Needed: 600 a year of the housing that joins a robot wrist's motor to its gear and keeps the grease in. Heights run from the gear ring's back toward the motor; 0° is the cable side.

- Gear sleeve: 53.01 mm bore up to 11.5 mm, O-ring at 1.6 to 3.6. M3 screws pass through it radially at 7 mm, at 45, 135, 225 and 300°.
- Eight M2.5 screw heads, 2.5 mm high, stand on the gear ring on a 44 mm circle from 22.5°.
- Shaft seal 26 × 4 mm from 0.7; bearing 32 × 7 from 5.2.
- Stator 50 × 8 mm from 16.2; windings, 37.6 to 46.8 across, 4 mm beyond each end.
- Rear plate at 31.2: 50.04 mm spigot, M2.5 screws at 27.3 mm radius, 25, 78, 150, 258 and 285°.
- Motor lead at 26 mm, 221°; harness from 27.1 mm out, bending outward to a port centred at 27.5.
- Outer housing: 61.5 mm bore.
- Brake shock: 44 N m.

Seal, bearing and stator need one common axis, so their seats are turned in 6061 from the rear in steps: 26, 32.02 and 50.05 mm.

The front is a 53 mm spigot. It starts at 52 mm and widens over 1.4 mm, which eases it past the O-ring. The four radial threads lie behind the O-ring, so no grease reaches them; they are blind, which leaves the bearing seat whole, and their uneven spacing allows only one position. The 44 N m shock is 1.7 kN at the spigot, about 0.4 kN a screw. Eight pockets, 2.8 mm deep, take the gear's screw heads.

A groove round the bearing seat gives the windings 1.2 mm beyond their end. Between spigot and rear flange the outside drops to 54 mm, which saves weight; about 2 mm of wall stays round the stator.

The rear flange is 60 mm across and 8.5 mm deep, enough for blind M2.5 threads. It is notched for the harness and relieved for the motor lead.

CAD program (CadQuery, mm):

```python
"""Small motor case. z rises toward the motor, with the gear ring's back at z = 43.5; x points to the cable side."""

import math
import cadquery as cq

BOND = 0.05
EDGE = 0.4  # lead-in on turned corners
PITCH = {2: 0.4, 2.5: 0.45, 3: 0.5, 4: 0.7, 6: 1.0}
COUNTERBORE = {2: 4.2, 2.5: 5, 3: 6}
PILOT_RUN = 2.5  # pitches of pilot hole below a blind thread
DRILL_POINT = 140
SHELL_SEAT = 7
ROLLER_W = 12
SLEEVE_WALL, SLEEVE_SPIGOT, SLEEVE_LEAD, SLEEVE_TAPER = 2.75, 12, 1.4, 1
SLEEVE_SCREW, SLEEVE_THREAD, SLEEVE_HEAD_ROOM, SLEEVE_ANGLES = 7, 6.5, 0.3, (45, 135, 225, 300)
BALL_OD = 32
BALL_W = 7
BALL_HUB = 36.5
BALL_SEAT = BALL_OD + 0.02  # the bearing's outer ring is bonded in
SEAL_OD = 26
SEAL_W = 4
RUN_GAP, ROTOR_COLLAR = 0.7, 1.3
REAR_FLANGE_L = 8.5
PLATE_SCREW_ANGLES = (78, 258)
SUPPORT_SCREW_ANGLES = (25, 150, 285)
PLATE_THREAD = 5.8
NOTCH_W, NOTCH_R = 11, 2.5
LEAD_R, LEAD_ANGLE, LEAD_HOLE, LEAD_RELIEF = 26, 221, 5, 6  # place of the motor lead; hole and relief are the diameter and depth of its relief in the rear flange

# Catalogue sizes of the joint's motor and gear
od, waist, rear_od, pillar_r, notch_x = 58.5, 54, 60, 27.3, 26.8
bolts, cup_l, cavity = 8, 18.5, 37.2
spline_w, spline_r, spline_screw = 6, 22, 2.5
motor_d, stack, winding, rim, rotor_l = 50, 8, 4, 1.6, 12

# The heights and diameters that follow from them
case = SHELL_SEAT + ROLLER_W + cup_l + spline_w
spigot = od - 2 * SLEEVE_WALL
seal = case + RUN_GAP
bearing = seal + SEAL_W + 0.5
hub_top = bearing + BALL_W
rotor = hub_top + RUN_GAP + ROTOR_COLLAR
stator = rotor + (rotor_l - stack) / 2
winding_floor = stator - winding - 1.2
stator_step = motor_d - 2 * rim + 0.6
plate = rotor + rotor_l + RUN_GAP + ROTOR_COLLAR + 3
flange = plate - REAR_FLANGE_L
seat = motor_d + BOND


def polar(r, angle):
    return r * math.cos(math.radians(angle)), r * math.sin(math.radians(angle))


def turned(*corners):
    """Round piece from the (diameter, height) corners of its half section."""
    return (
        cq.Workplane("XZ")
        .polyline([(d / 2, z) for d, z in corners])
        .close()
        .revolve(360, (0, 0), (0, 1))
    )


def point_of(d, angle=DRILL_POINT):
    return d / 2 / math.tan(math.radians(angle / 2))


def pilot_of(d, depth):
    """Diameter and full depth of the pilot hole of a blind thread."""
    return d - PITCH[d], depth + PILOT_RUN * PITCH[d]


def tapped_hole(d, depth):
    core, deep = pilot_of(d, depth)
    return turned((0, 0.5), (d, 0.5), (d, -depth), (core, -depth), (core, -deep), (0, -deep - point_of(core)))


part = turned(
    (cavity, case),
    (spigot - SLEEVE_TAPER, case),
    (spigot, case + SLEEVE_LEAD),
    (spigot, case + SLEEVE_SPIGOT),
    (waist, case + SLEEVE_SPIGOT),
    (waist, flange),
    (rear_od, flange),
    (rear_od, plate - EDGE),
    (rear_od - 2 * EDGE, plate),
    (seat + 2 * EDGE, plate),
    (seat, plate - EDGE),
    (seat, stator),
    (stator_step + 2 * EDGE, stator),
    (stator_step, stator - EDGE),
    (stator_step, winding_floor),  # room for the end windings
    (BALL_HUB, winding_floor),
    (BALL_HUB, hub_top),
    (BALL_SEAT + 2 * EDGE, hub_top),
    (BALL_SEAT, hub_top - EDGE),
    (BALL_SEAT, bearing),
    (SEAL_OD + 2 * EDGE, bearing),
    (SEAL_OD, bearing - EDGE),
    (SEAL_OD, seal + EDGE),
    (SEAL_OD + 2 * EDGE, seal),
    (cavity, seal),
)

# room for the heads of the spline's screws
part = part.cut(
    cq.Workplane("XY", origin=(0, 0, case))
    .polarArray(spline_r, 180 / bolts, 360, bolts)
    .circle(COUNTERBORE[spline_screw] / 2)
    .extrude(spline_screw + SLEEVE_HEAD_ROOM)
)

sleeve_hole = (
    tapped_hole(3, SLEEVE_THREAD)
    .rotate((0, 0, 0), (0, 1, 0), 90)
    .translate((spigot / 2, 0, case + SLEEVE_SCREW))
)
for angle in SLEEVE_ANGLES:
    part = part.cut(sleeve_hole.rotate((0, 0, 0), (0, 0, 1), angle))

plate_hole = tapped_hole(2.5, PLATE_THREAD)
for angle in SUPPORT_SCREW_ANGLES + PLATE_SCREW_ANGLES:
    part = part.cut(plate_hole.translate((*polar(pillar_r, angle), plate)))

# Notch for the harness, on the cable side
part = part.cut(
    cq.Workplane("XY", origin=(notch_x, 0, flange))
    .box(20, NOTCH_W, REAR_FLANGE_L, centered=(False, True, False))
    .edges("|Z")
    .fillet(NOTCH_R + 0.5)
)

part = part.cut(
    cq.Workplane("XY", origin=(*polar(LEAD_R, LEAD_ANGLE), plate))
    .circle(LEAD_HOLE / 2)
    .extrude(-LEAD_RELIEF)
)

result = part
```
